- Leads water out through the back wall of a 13 L polypropylene tank and turns it into a hose lying along the wall. Each tank has two: an overflow whose hose points down, and a drain whose hose leaves sideways.
- Datum: the port's axis at the tank's outer face.
- Port: a 20.5 mm hole through a 3 mm wall, reachable from both sides. The face is flat for 16 mm around the axis.
- Seal: a flat EPDM washer on the outer face, 20 mm bore, 30 mm outside, 2 mm thick, to be squeezed to 1.6 mm.
- Hose: 12 mm bore, 16 mm outside. The drain's hose runs on to a clip that holds its axis 26.6 mm off the wall.
- Room: the bench is 27 mm below the drain's axis; a skirt hangs 26 mm above the overflow's.
- Loads: 0.15 m of water, and an estimated 60 N along the hose when someone pulls it off.
- Water up to 25 °C with some ethanol.
- Yearly need: 10,000.

The two ports need different headings. A round flange on a threaded shank seals at any angle, so one part serves both and a nut inside the tank locks it.

The shank is M20 x 1.5 and 16 mm long. Washer, wall and a 6 mm nut take 10.6 mm of that. The 30 mm flange covers the washer and stays on the flat.

The arm's axis is 25 mm above the flange's sealing face. With the squeezed washer that makes 26.6 mm, in line with the clip. A 60 N pull there bends the 15 mm stem most where it meets its flared foot, 18 mm below the axis: 60 x 18 / 272 mm³ = 4 MPa, low for PP.

The barb is 24 mm long, with two 13.5 mm crests to grip the 12 mm hose.

PP stands water and ethanol and moulds well at about 3 mm. The stem's bore is under 10 mm, so it opens to about 13 mm inside the shank; otherwise the wall there would be 5 mm and could sink. The mould parts through both axes, with one core drawn from the shank and one from the barb.

CAD program (OpenSCAD, mm):

```openscad
// Tank elbow. Its origin is on the shank's axis at the flange's sealing face,
// 1.6 mm (the squeezed washer) outside the tank's outer face; +z points away from the tank.

$fn = 96;
eps = 0.01;

TANK_BARB = [12, 13.5, 24];  // hose, crest, length; takes 12 mm bore hose
TANK_BORE = 9;
TANK_THREAD = 20;
ELBOW_H = 25;
ELBOW_ARM = 10;
WASHER_D = 30;

// A round body from its outline [radius, z], closed along the axis.
module turned(points) {
    rotate_extrude()
        polygon(concat(
            [[0, points[0][1]]],
            points,
            [[0, points[len(points) - 1][1]]]
        ));
}

// Outline of a hose barb with two crests, from its root at z to its tip.
function barb(z, size) =
    let (hose = size[0], crest = size[1], length = size[2], root = 1.03 * hose)
    [for (p = [[root, 0], [root, 0.25], [crest, 0.37], [root, 0.6], [crest, 0.72], [hose, 1]])
        [p[0] / 2, z + p[1] * length]];

// Outline of a male thread, from its tip up to its shoulder at z.
function spigot(z, d, length) =
    [[d / 2 - 0.7, z - length], [d / 2, z - length + 0.7], [d / 2, z]];

ELBOW_BORE = [
    [6.5, -16 - eps],
    [6.5, -16],
    [6.3, 0],
    [TANK_BORE / 2 + 0.4, 5],
    [TANK_BORE / 2 + 0.2, ELBOW_H + 2.5],
    [2.5, ELBOW_H + TANK_BORE / 2]
];
ELBOW_ARM_BORE = [
    [TANK_BORE / 2 - 0.4, 0],
    [TANK_BORE / 2, ELBOW_ARM + TANK_BARB[2]],
    [TANK_BORE / 2, ELBOW_ARM + TANK_BARB[2] + eps]
];

// Puts the arm at its height, pointing along +y.
module elbow_turn() {
    translate([0, 0, ELBOW_H])
        rotate([-90, 0, 0])
            children();
}

module elbow() {
    difference() {
        union() {
            turned(concat(
                spigot(0, TANK_THREAD, 16),
                [
                    [WASHER_D / 2, 0],
                    [WASHER_D / 2, 2.5],
                    [8.5, 3.5],
                    [7.5, 7],
                    [7.5, ELBOW_H + 4],
                    [4, ELBOW_H + 7],
                    [1, ELBOW_H + 7.5]
                ]
            ));
            elbow_turn()
                turned(concat(
                    [[6.8, 0], [6.8, ELBOW_ARM - 1]],
                    barb(ELBOW_ARM, TANK_BARB)
                ));
        }
        elbow_turn()
            turned(ELBOW_ARM_BORE);
        turned(ELBOW_BORE);
    }
}

elbow();
```
